- Job: join a paint roller to its grip, as axle and frame.
- Datum: grip axis is z, from the butt; roller axis runs along x at z = 299 mm.
- Grip: polypropylene (yield about 30 MPa), moulded round the rod up to z = 148. Room inside: 18 x 10 mm, above z = 80.
- Roller hubs: 8.25 mm bores, closest at x = 99.5 and -115.
- Washers, 8.4 x 16 mm: the inner needs a stop at x = 101.55, within 20 mm diameter; the outer rests on a push-on retainer for an 8 mm shaft at x = -117.05.
- End cover: inside face at x = -123, floating 0.45 mm either way.
- Keep clear: 80 mm sleeve, x = -125 to 105; 41.5 mm flange to x = 108.5. Tray limit x = 140.
- Loads: 50 N along y at x = -10; 50 N along x; 300 N pull and 6.25 N·m twist at the grip.
- Wet paint, rinsing. 100,000 a year.

The hubs and retainer fix the axle at 8 mm, so the question is whether one bent rod of that size can do everything. In S355 it can: where it enters the grip, 50 N at 151 mm gives 150 MPa, against a yield of 355.

Three bends share one 12 mm radius and lie in one plane, which suits a CNC former. They bring the stem back under the roller.

The inner washer's stop is pinched from the rod itself: two ears, 11 mm across and 2 mm thick, overlap the washer by 1.3 mm each.

Inside the grip the stem is flattened to a paddle, 42 x 15.7 x 3.2 mm. Its shoulders take the 300 N pull at 12 MPa on the plastic, and its faces stop the twist. It is the thinnest section against the wall's push, so it needs the grip's support.

The tip is chamfered 0.8 mm to lead the washers and retainer on. Chrome plating keeps off rust.

CAD program (FreeCAD, mm):

```python
"""Rod. Two ears, pinched out of four dents, stop the inboard washer; like the paddle they lie in the frame's plane."""

import FreeCAD as App
import Part
from FreeCAD import Vector

ROD_D, BEND_R = 8, 12
AXLE_Z, RETURN_Z, SIDE_X = 299, 220.5, 125.5
STEM_DEPTH, ROD_CHAMFER = 65, 0.8
EAR_SPAN, EAR_L, EAR_T = 11, 4, 2  # pinched stop for the cage
PADDLE_L, PADDLE_W, PADDLE_T, PADDLE_NECK = 42, 15.7, 3.2, 9.6  # the stem's flattened end, which the handle is moulded over
TIP_L = 4.5  # beyond the outboard washer
SEAT_L, FLANGE_X = 230, 105
INBOARD_L, OUTBOARD_L = 19.5, 21
WALL = 2
WEB_Z = 12
COVER_T = 3
END_PLAY = 0.9  # left by the stepped drift that pushes the retainer on
WASHER_T = 1.6
HANDLE_TOP = 148
STEM_Z = HANDLE_TOP - STEM_DEPTH
COVER_X = FLANGE_X - SEAT_L + COVER_T
INBOARD_X, OUTBOARD_X = FLANGE_X - INBOARD_L, COVER_X + OUTBOARD_L
TO_STOP = WEB_Z + WALL + END_PLAY / 2 + WASHER_T
EAR_X, RETAINER_X = INBOARD_X + TO_STOP, OUTBOARD_X - TO_STOP
TIP_X = RETAINER_X - TIP_L


def bent_path(points):
    edges = []
    start = points[0]
    for before, corner, after in zip(points, points[1:], points[2:]):
        a = corner + (before - corner).normalize() * BEND_R
        b = corner + (after - corner).normalize() * BEND_R
        centre = a + b - corner
        mid = centre + (corner - centre).normalize() * BEND_R
        edges.append(Part.LineSegment(start, a).toShape())
        edges.append(Part.Arc(a, mid, b).toShape())
        start = b
    edges.append(Part.LineSegment(start, points[-1]).toShape())
    return Part.Wire(edges)


def bent_rod():
    neck_z = STEM_Z + PADDLE_L + PADDLE_NECK
    path = bent_path([
        Vector(0, 0, neck_z),
        Vector(0, 0, RETURN_Z),
        Vector(SIDE_X, 0, RETURN_Z),
        Vector(SIDE_X, 0, AXLE_Z),
        Vector(TIP_X, 0, AXLE_Z),
    ])
    section = Part.Wire(Part.makeCircle(ROD_D / 2, Vector(0, 0, neck_z)))
    rod = path.makePipeShell([section], True, False)
    tip = min(rod.Faces, key=lambda f: f.CenterOfMass.x)
    rod = rod.makeChamfer(ROD_CHAMFER, tip.Edges)

    paddle = Part.makeBox(PADDLE_W, PADDLE_T, PADDLE_L, Vector(-PADDLE_W / 2, -PADDLE_T / 2, STEM_Z))
    x, y, z = PADDLE_W / 2, PADDLE_T / 2, STEM_Z + PADDLE_L
    paddle_end = Part.makePolygon([
        Vector(-x, -y, z),
        Vector(x, -y, z),
        Vector(x, y, z),
        Vector(-x, y, z),
        Vector(-x, -y, z),
    ])
    neck = Part.makeLoft([paddle_end, section], True, False)
    return rod.fuse(paddle).fuse(neck)


dents = [
    Part.makeBox(
        EAR_L, ROD_D, EAR_SPAN - ROD_D,
        Vector(EAR_X, -ROD_D / 2, AXLE_Z + side * ROD_D / 2 - (EAR_SPAN - ROD_D) / 2),
    )
    for side in (-1, 1)
]
ears = Part.makeBox(EAR_L, EAR_T, EAR_SPAN, Vector(EAR_X, -EAR_T / 2, AXLE_Z - EAR_SPAN / 2))

result = bent_rod().cut(dents[0]).cut(dents[1]).fuse(ears).removeSplitter()
Part.show(result)
```
